Please draw the strip that closes a satellite's face above its solar panel. It lies on a flat wall and holds either an antenna's foot or an arming socket; both have a 2.9 mm shank. Take the middle of that shank's hole as the origin.

Four M1.6 screws with 3.2 mm pan heads sit 7.2 mm higher, at x ±14.7 and ±37.5. On the side faces they are 8 mm long and go on through the 3 mm wall into the top deck, so they hold the deck as well. A launch lock on that deck pulls with 90 N, shared by eight such screws.

The panel's edge is 5 mm below the origin and the wall's upper edge 11.5 mm above it. Rails stand at x ±46. The strip is in full view and in sunlight. Six a year.

Eight screws share 90 N, about 11 N each. Even if one takes three times its share, strength isn't the question. The thickness follows from the screw: 8 mm less 3 mm of wall and 2.3 mm of strip leaves 2.7 mm of thread in the deck. I mill it from 6061 and paint it.

The outline is 89.5 x 14.9 mm. That stays 1.25 mm off the rails, 1.4 mm off the panel and just under the wall's upper edge. The outer 1.3 mm of margin or so is stepped down to 1.3 mm thick; the full 2.3 mm covers 86.8 x 12.4 mm, and all four heads bear on it.

The holes are 1.8 mm for the screws and 3 mm for the shank. One hole serves antenna and arming socket alike, so there is one strip for three faces.

The model, in CadQuery:

```python
"""Band. Its back lies on z = 0. y is the height over the feet of the satellite's rails, so the shank's hole, the brief's origin, is at (0, 111)."""

import cadquery as cq

M16_CLEAR = 1.8
BAND_Z = 114.85
BAND_STEPS = [(89.5, 14.9, 1.3), (86.8, 12.4, 2.3)]  # width, height, thickness
BAND_SCREWS = [(x, 118.2) for x in (-37.5, -14.7, 14.7, 37.5)]
ANTENNA_Z = 111
FEED_D = 3
BAND_HOLES = [(BAND_SCREWS, M16_CLEAR), ([(0, ANTENNA_Z)], FEED_D)]

band = cq.Workplane("XY")
for width, height, thickness in BAND_STEPS:
    step = (
        cq.Workplane("XY")
        .center(0, BAND_Z)
        .rect(width, height)
        .extrude(thickness)
    )
    band = band.union(step)

for points, d in BAND_HOLES:
    holes = cq.Workplane("XY").pushPoints(points).circle(d / 2).extrude(BAND_STEPS[-1][2])
    band = band.cut(holes)

result = band
```
